Three wheels keep the rod of an electric cylinder from twisting. This is the tyre that goes around each wheel's 625 ball bearing (16 mm outside, 5 mm wide).
- It rolls between two aluminium flanks 21 mm apart, on whichever one the load presses it to, and must just clear the other. Play: 0.1 mm at most.
- Load 225 N across the axle; rolling speed 320 mm/s, reversing every stroke.
- From the bearing's inner face, the carriage lies 1.7 mm below and the track's floor 7 mm above. The axle's head and the boss under the bearing are 8 mm across.
- It must not creep off the bearing.
- 0 to 60 °C, greasy, sometimes damp. 1,200 a year.

A plastic tyre runs quietly on bare aluminium and spares the track. With so little play to lose, I choose PA12, a nylon that takes up little water and so hardly swells. At 1,200 a year it is turned from cast bar, which also holds the diameter.

The tyre is turned to 20.84 mm. Its seat is 15.9 mm for a 16 mm ring, and pressing it on stretches the outside by about 0.08 mm to 20.92 mm. That leaves 0.08 mm in the track.

Grip alone could fade as the plastic creeps, so the ring is also held between a 13.5 mm lip and a 15.4 mm bead that snaps behind it. Both are 1.2 mm wide. They widen the tyre to 7.4 mm, which spreads 225 N to about 32 N per millimetre and still clears carriage and floor by 0.5 and 0.8 mm.

The model, in build123d:

```python
"""Guide wheel. A nylon tyre: the bearing's outer ring seats on its lip, and a bead snaps in behind the ring."""

from build123d import *

EDGE = 0.5  # edge break and lead-in
TRACK_W = 21
WHEEL_PLAY, WHEEL_STRETCH = 0.08, 0.08  # a wheel rolls on one flank and just clears the other; pressed on its bearing, it grows by the stretch
WHEEL_D = TRACK_W - WHEEL_PLAY - WHEEL_STRETCH
WHEEL_LIP, WHEEL_LIP_BORE, WHEEL_BEAD_BORE, WHEEL_GRIP, WHEEL_EDGE = 1.2, 13.5, 15.4, 0.1, 0.2
ROLLER_D = 16
ROLLER_W = 5


def section(points):
    """A half section from (diameter, z) corners, to be revolved about z."""
    with BuildSketch(Plane.XZ) as sketch:
        with BuildLine():
            Polyline(*[(d / 2, z) for d, z in points], close=True)
        make_face()
    return sketch.sketch


seat, top = ROLLER_D - WHEEL_GRIP, ROLLER_W + WHEEL_LIP
with BuildPart() as part:
    revolve(section([(WHEEL_LIP_BORE, -WHEEL_LIP), (WHEEL_D - 2 * WHEEL_EDGE, -WHEEL_LIP), (WHEEL_D, WHEEL_EDGE - WHEEL_LIP), (WHEEL_D, top - WHEEL_EDGE),
                     (WHEEL_D - 2 * WHEEL_EDGE, top), (WHEEL_BEAD_BORE + 2 * EDGE, top), (WHEEL_BEAD_BORE, top - EDGE), (WHEEL_BEAD_BORE, ROLLER_W),
                     (seat, ROLLER_W), (seat, 0), (WHEEL_LIP_BORE, 0)]), Axis.Z)

result = part.part
```
